This is the backbone of a stretching toy dog: hinged to the chest, it slides in the rump, and a pinion moves the rump along it. 100,000 a year.

Distances run rearward from the hinge pin; heights are from the floor.

- Hinge: a 3 mm upright pin through a 9 mm knuckle, from height 48 to 62. The swing of 30 degrees each way ends when cheeks meet flat sides 10 mm apart, 3 to 12.5 mm behind the pin.
- Sleeve: 10.5 mm wide inside, height 49.3 to 60.25. A groove along its roof, 5.6 mm wide and up to height 62.2, clears the rack's teeth. At the longest its mouth lies at 68 and its end at 183. Stroke: 45 mm shorter.
- Pinion: module 0.8, 12 teeth, above the beam, rack line at height 61; at 132 when longest.
- Stop: a slot in the right sleeve wall, height 51.7 to 58.3, from 126 to 174.7 when longest. Switch plungers face its ends 9.7 mm off the middle.
- Loads: 5.6 N m of upright bending at 48; 90 N of pull.

Bending sets the section, sliding sets the material. Acetal runs dry in the sleeve and makes good teeth, so beam and rack are one moulding.

The beam is an I, 10 × 10.5 mm, with 2.8 mm flanges and a 2.4 mm web. Its modulus is 170 mm³, so the stress is 5,600 / 170 = 33 MPa, about half of yield. A solid bar would be little stronger and would sink as it cools. Cross ribs 2 mm thick tie the flanges together. The mould parts down the web, and a slide forms the pin's bore.

In front, two fork arms 3 mm thick hold the knuckle with 0.2 mm of play above and below. Their 2.92 mm bores grip the pin.

The rack has 23 teeth, 4.8 mm wide. Ramps beside it lead the beam's end back under the sleeve's roof. On the right a lug, 3.6 × 6 mm, reaches 12 mm from the middle. It works both switches and ends the stroke; 90 N shears it with 90 / 21.6 = 4 MPa.

The model, in build123d:

```python
"""Rack beam. An I-beam with cross ribs, forked at its front for the waist.

Y runs rearward from the front hips, so the hinge pin stands at Y = 60; Z is the height above the floor, and +X is the dog's left.
"""

import math
from build123d import *

DRAFT = 0.7
ROOT_ROUNDING = 0.4
PLAY = 0.1
SPINE_Z = 52  # underside of the lug
REAR_HIP = 216  # behind the front hips
AXLE_D = 3
KNURL_BORE = AXLE_D - 0.08
WAIST_Y = 60
YOKE_Z = (48, 62)
KNUCKLE_D = 9
FORK_T, FORK_GAP, FORK_THROAT, FORK_L = 3, 0.2, 5.5, 20
FORK_Z = (YOKE_Z[0] - FORK_GAP - FORK_T, YOKE_Z[1] + FORK_GAP + FORK_T)
BEAM_W, BEAM_FOOT, BEAM_TOP, BEAM_END = 10, 49.5, 60, REAR_HIP - 18.5
BEAM_FLANGE, BEAM_WEB, BEAM_RIB, BEAM_RIBS = 2.8, 2.4, 2, 5
BEAM_RAMP = (2, 0.7)  # long, deep: beside the rack, it leads the beam's end back under the sleeve's roof behind the pinion
RACK_MODULE, RACK_TEETH, RACK_SHIFT, RACK_FACE = 0.8, 12, 0.3, 4.8
LUG_Y, LUG_T, LUG_H, LUG_REACH = -30, 3.6, 6, 12
RACK_LINE = BEAM_TOP + 1.25 * RACK_MODULE
PINION_AT = (-26, RACK_LINE + RACK_MODULE * (RACK_TEETH / 2 + RACK_SHIFT))
LIMIT_Z = SPINE_Z + LUG_H / 2
UP = (0, 0, 1)


def peg(at, way, d, length, draft=DRAFT):
    """A round post or hole, d across at its start, that grows along way by the draft."""
    plane = Plane(at, z_dir=way)
    return Solid.make_cone(d / 2, d / 2 + length * math.tan(math.radians(draft)), length, plane) if draft else Solid.make_cylinder(d / 2, length, plane)


def waist_bore(length):
    return peg((0, WAIST_Y, FORK_Z[0]), UP, KNURL_BORE, length, 0)


pitch, flank = math.pi * RACK_MODULE, math.tan(math.radians(20))
half = lambda z: pitch / 4 - 0.04 + (RACK_LINE - z) * flank
crest, lug = RACK_LINE + RACK_MODULE, REAR_HIP + LUG_Y + LUG_T / 2
front, throat, neck = WAIST_Y - KNUCKLE_D / 2, WAIST_Y + FORK_THROAT, WAIST_Y + FORK_L

def body(inset):
    """From the fork's root to the rear end."""
    root, end = throat + BEAM_FLANGE, BEAM_END - inset
    return [(root, FORK_Z[0] + inset), (neck, BEAM_FOOT + inset), (end, BEAM_FOOT + inset), (end, BEAM_TOP - inset), (neck, BEAM_TOP - inset), (root, FORK_Z[1] - inset)]

with BuildPart() as beam:
    with BuildSketch(Plane.YZ):
        Polygon((front, FORK_Z[0]), *body(0), (front, FORK_Z[1]), align=None)
        with Locations((throat, sum(FORK_Z) / 2)):
            Rectangle(FORK_L, FORK_Z[1] - FORK_Z[0] - 2 * FORK_T, align=(Align.MAX, Align.CENTER), mode=Mode.SUBTRACT)
    extrude(amount=BEAM_W / 2, both=True, taper=0.55)
    fillet([edge for side in (0, -1) for edge in beam.edges().group_by(Axis.X)[side]], ROOT_ROUNDING)  # clear of the sleeve's corners
    for way in (1, -1):
        with BuildSketch(Plane.YZ.offset(way * BEAM_W / 2)):
            Polygon(*body(BEAM_FLANGE), align=None)
            with Locations([(neck + k * (lug - neck) / BEAM_RIBS, LIMIT_Z) for k in range(BEAM_RIBS)]):
                Rectangle(BEAM_RIB, 2 * BEAM_W, mode=Mode.SUBTRACT)
            with Locations((lug, LIMIT_Z)):
                Rectangle(LUG_T, 2 * BEAM_W, mode=Mode.SUBTRACT)
        extrude(amount=way * (BEAM_WEB - BEAM_W) / 2, taper=DRAFT, mode=Mode.SUBTRACT)
        with BuildSketch(Plane.YZ.offset(way * BEAM_W / 2)):
            long, deep = BEAM_RAMP
            Polygon((BEAM_END - 2 * long, BEAM_TOP + deep), (BEAM_END + long, BEAM_TOP - 2 * deep), (BEAM_END + long, BEAM_TOP + deep), align=None)
        extrude(amount=way * (RACK_FACE - BEAM_W) / 2, taper=DRAFT, mode=Mode.SUBTRACT)
    with BuildSketch(Plane.YZ):
        with Locations([(REAR_HIP + PINION_AT[0] + (k + 0.5) * pitch, 0) for k in range(-20, 3)]):
            Polygon((-half(BEAM_TOP - PLAY), BEAM_TOP - PLAY), (half(BEAM_TOP - PLAY), BEAM_TOP - PLAY), (half(crest), crest), (-half(crest), crest), align=None)
    extrude(amount=RACK_FACE / 2, both=True)
    with BuildSketch(Plane.YZ.offset(-BEAM_W / 2)):  # works the end switches, and stops the stroke
        with Locations((lug, LIMIT_Z)):
            Rectangle(LUG_T, LUG_H)
    extrude(amount=BEAM_W / 2 - LUG_REACH, taper=0.55)
    add(waist_bore(FORK_Z[1] - FORK_Z[0]), mode=Mode.SUBTRACT)

result = beam.part
```
